Vibration at 28.75 Hz would soon loosen the hand knob that clamps a plastic lid; this part goes under it and keeps its thread loaded. The lid's hub is the datum: its top is flat from radius 9 to 25 mm round a 14 mm hole. A 12 mm rod with a 1.75 mm pitch comes up through it. Above the part lies a steel washer, 24 mm outside, 13 mm inside and 2.5 mm thick, whose top must end 8.5 mm above the hub once tight, and stand clear of the part so that the knob's 26 mm foot bears only on steel. The knob can press with 800 N. Hands, water and compound touch the part daily, and it comes off with the lid. One per machine, 500 a year.

The steel washer's underside ends 6 mm above the hub, so I make the rubber 7 mm thick there and let it be squeezed by 1 mm. That is more than half a turn of the 1.75 mm thread, so a knob that creeps back slightly still has load on it.

The washer lies in a recess 26 mm across and 1 mm deep, which keeps it centred with 1 mm a side. Around it the rubber is 8 mm high, still 0.5 mm below the washer's top. The outside is 39 mm, and 3.5 mm roundings leave a foot of 32 mm on the hub's flat. The 12.2 mm bore just clears the rod.

EPDM stands water and compound. It must be 80 Shore A, for the knob's 800 N come through the washer's 320 mm² as 2.5 MPa. With a modulus of 9.4 MPa and a shape factor of 0.4, the rubber right under the washer resists with 9.4 × (1 + 2 × 0.4²) = 12.4 MPa. Alone it would give by 2.5 / 12.4 × 7 = 1.4 mm, which still leaves the washer's top 0.1 mm above the rim; the rubber round it shares the load and brings the squeeze near 1 mm. At 60 Shore A the modulus is only 3.6 MPa, and the knob's foot could come down on the rim. Recess and round edges can't be cut from sheet, so it is compression moulded, parted round the 1 mm flat in the middle of its rim.

The part in OpenSCAD (millimetres):

```openscad
// Lid washer. A rubber cushion that keeps the knob's thread loaded; the steel washer lies in its top.

$fn = 96;

ROD_D = 12;
LID_WASHER_D = 39;
LID_WASHER_H = 8;
LID_WASHER_EDGE_R = 3.5;
LID_WASHER_BORE = ROD_D + 0.2;
LID_WASHER_T = 7;
KNOB_HUB_D = 26;
eps = 0.01;

module rounded_disc(d, h, r) {
    rotate_extrude()
        hull() {
            square([d / 2 - r, h]);
            for (y = [r, h - r])
                translate([d / 2 - r, y])
                    circle(r);
        }
}

difference() {
    rounded_disc(LID_WASHER_D, LID_WASHER_H, LID_WASHER_EDGE_R);

    translate([0, 0, -eps])
        cylinder(d = LID_WASHER_BORE, h = LID_WASHER_H + 2 * eps);

    translate([0, 0, LID_WASHER_T])
        cylinder(d = KNOB_HUB_D, h = LID_WASHER_H - LID_WASHER_T + eps);
}
```
